A robot's animated face is a flat screen set deep behind a curved, clear visor. One part has to join the two, hide everything round the picture and hold the screen in the helmet. Datum: x forward from the neck's axis; y sideways and z up from the visor's centre.

- Visor: a rounded oblong of 101 × 56 mm, glued to this part's front edge. Its inner face is domed: it curves round the neck's axis at about 63 mm radius at mid-height, 55 mm at the top edge and 59 mm at the bottom edge.
- The trim round it leaves an opening of 102 × 57 mm.
- Display: board 88 × 50 mm, its face at x = 27, with 2 mm screws at y ±41.2, z 15.5 and −6.5. The glass, 76 × 45 mm and centred on the board, stands 4 mm proud of it; a foam gasket before it is squeezed to 1 mm.
- Picture to be shown: 69 × 37 mm, 13 mm corners, centred at z = 4.5.
- Helmet posts end at x = 34, at y ±16, z ±36.5; 2.6 mm screws come from behind.
- A 30 N push on the visor.
- 1,000 a year.

Seen through the visor, only the picture should show. The part is therefore a black tunnel with a floor. The floor is 2 mm thick at x = 32 to 34, and its window of 69 × 37 mm masks the screen's edges.

The tunnel's wall is about 2.2 mm thick at the floor and follows the visor's outline with 0.2 to 0.9 mm of room in the trim. Its front edge is cut to the visor's curve, so it is about 23 mm deep in the middle of the top, 27 mm at the bottom and only some 5 mm at the ends. That edge is the gluing face all round.

Four lugs lie behind the helmet's posts. A 30 N push on the visor's middle pulls on their screws with about 7.5 N each. Near an end, at y = 45, it tilts the part about the far two lugs, and the near two screws take 30 × (45 + 16) / 32 / 2 = 29 N each. A lug then bends over the 6 mm between screw head and tunnel, held at both ends: 29 × 6 / 2 = 87 N mm on a section of 6 × 2 mm, or 22 MPa. ABS bears about 40 MPa. Four bosses on the back reach to x = 27 and set the glass 1 mm behind the floor, which squeezes the gasket and keeps dust off the picture.

It is injection-moulded in black ABS, so it needs no paint. The tunnel widens forward and the bosses point backward, as a two-part mould needs.

CAD program (build123d, mm):

```python
"""Display frame. A black tunnel behind the visor; its floor masks the screen down to the face.
Here z counts from the desk: the visor's centre, the brief's z = 0, lies at 282.5."""

import math
from functools import cache
from build123d import *

WALL = 2
HELMET = ((0, 345), (24, 341), (39.5, 332.5), (52, 319.5), (60.5, 302), (64.3, 281), (62.5, 261), (58.5, 247), (53.5, 237.5))  # r, z
CHIN = ((41, 236), (34, 229.5), (0, 227.5))  # the underside and its neck ring
CHIN_R = 4
VISOR_Z, VISOR_SIZE, RIM_W = 282.5, (106, 61), 2
FACE_Z, FACE_SIZE = 287, (69, 37, 13)
SCREW = 2.6
MASK_X, MASK_SCREWS = 32, [(s * 16, z) for z in (319, 246) for s in (1, -1)]
DISPLAY_X, DISPLAY_SCREWS = 27, [(s * 41.2, FACE_Z + dz) for dz in (11, -11) for s in (1, -1)]
FIT = 0.1
DRAFT = 0.75
SMALL_PILOT = 1.6
X = Vector(1, 0, 0)
Z = Vector(0, 0, 1)


def tan(degrees):
    return math.tan(math.radians(degrees))


def rod(at, way, d, length):
    return Solid.make_cylinder(d / 2, length, Plane(at, z_dir=way))


def boss(at, way, d, length, draft=DRAFT):
    """A round post that is d across at its start and widens by its draft."""
    return Solid.make_cone(d / 2, d / 2 + length * tan(draft), length, Plane(at, z_dir=way))


def inward(points, by, tangents):
    """A smooth profile through points (r, z), moved into the body by a wall's thickness."""
    tangents = [Vector(*t) for t in tangents]
    curve = Edge.make_spline([Vector(*p) for p in points], tangents)
    way = 1 if points[0][1] < points[-1][1] else -1
    return Edge.make_spline([curve @ (k / 16) + (Z * way * by).cross((curve % (k / 16)).normalized()) for k in range(17)], tangents)


@cache
def dome(depth=0, facing=1):
    with BuildPart() as form:
        with BuildSketch(Plane.XZ.rotated((0, 0, 90 + 90 * facing))) as profile:
            with BuildLine():
                side = inward(HELMET, depth, ((1, 0), (-0.55, -1))).trim(0, 1 - max(depth, 0) / 250)
                add(side)
                Polyline(side @ 1, *[(r and r - depth / 2, z + depth) for r, z in CHIN], side @ 0)
            make_face()
            fillet(profile.vertices().sort_by(Axis.X)[-1], CHIN_R - depth)
        revolve(axis=Axis.Z)
    return form.part


@cache
def visor_tube(grow=0, draft=1, start=20):
    """The visor's rounded oblong, drawn along X; it narrows forward by its draft."""
    turns = [math.radians(15 * k) for k in range(24)]
    full = [(abs(math.cos(t)) ** 2.9 + abs(math.sin(t)) ** 2.9) ** (-1 / 2.9) for t in turns]
    ends = []
    for x in (start, 75):
        a, b = (size / 2 + grow - (x - 45) * tan(draft) for size in VISOR_SIZE)
        ends.append(Wire(Edge.make_spline([Vector(x, a * f * math.sin(t), VISOR_Z - b * f * math.cos(t)) for t, f in zip(turns, full)], periodic=True, parameters=list(range(25)))))
    return Solid.make_loft(ends, ruled=True)


with BuildPart() as frame:
    add(dome(WALL - 0.5 + FIT / 2) & visor_tube(-RIM_W - 0.5, start=MASK_X))
    add(visor_tube(-RIM_W - 2.3, -1, MASK_X + WALL), mode=Mode.SUBTRACT)
    with BuildSketch(Plane.YZ.offset(MASK_X)):  # lugs
        for y, z in MASK_SCREWS:
            way = 1 if z > VISOR_Z else -1
            with Locations((y, z - way * 3.4)):
                SlotCenterToCenter(6.8, 7, rotation=90)
            with Locations((y, z)):
                Circle(SCREW / 2 + 0.15, mode=Mode.SUBTRACT)
    extrude(amount=WALL)
    add([boss((DISPLAY_X, y, z), X, 4.4, MASK_X + 1 - DISPLAY_X) for y, z in DISPLAY_SCREWS])
    add([rod((DISPLAY_X, y, z), X, SMALL_PILOT, 5.6) for y, z in DISPLAY_SCREWS], mode=Mode.SUBTRACT)
    with BuildSketch(Plane.YZ.offset(MASK_X)):
        with Locations((0, FACE_Z)):
            RectangleRounded(*FACE_SIZE)
    extrude(amount=WALL, mode=Mode.SUBTRACT)

result = frame.part
```
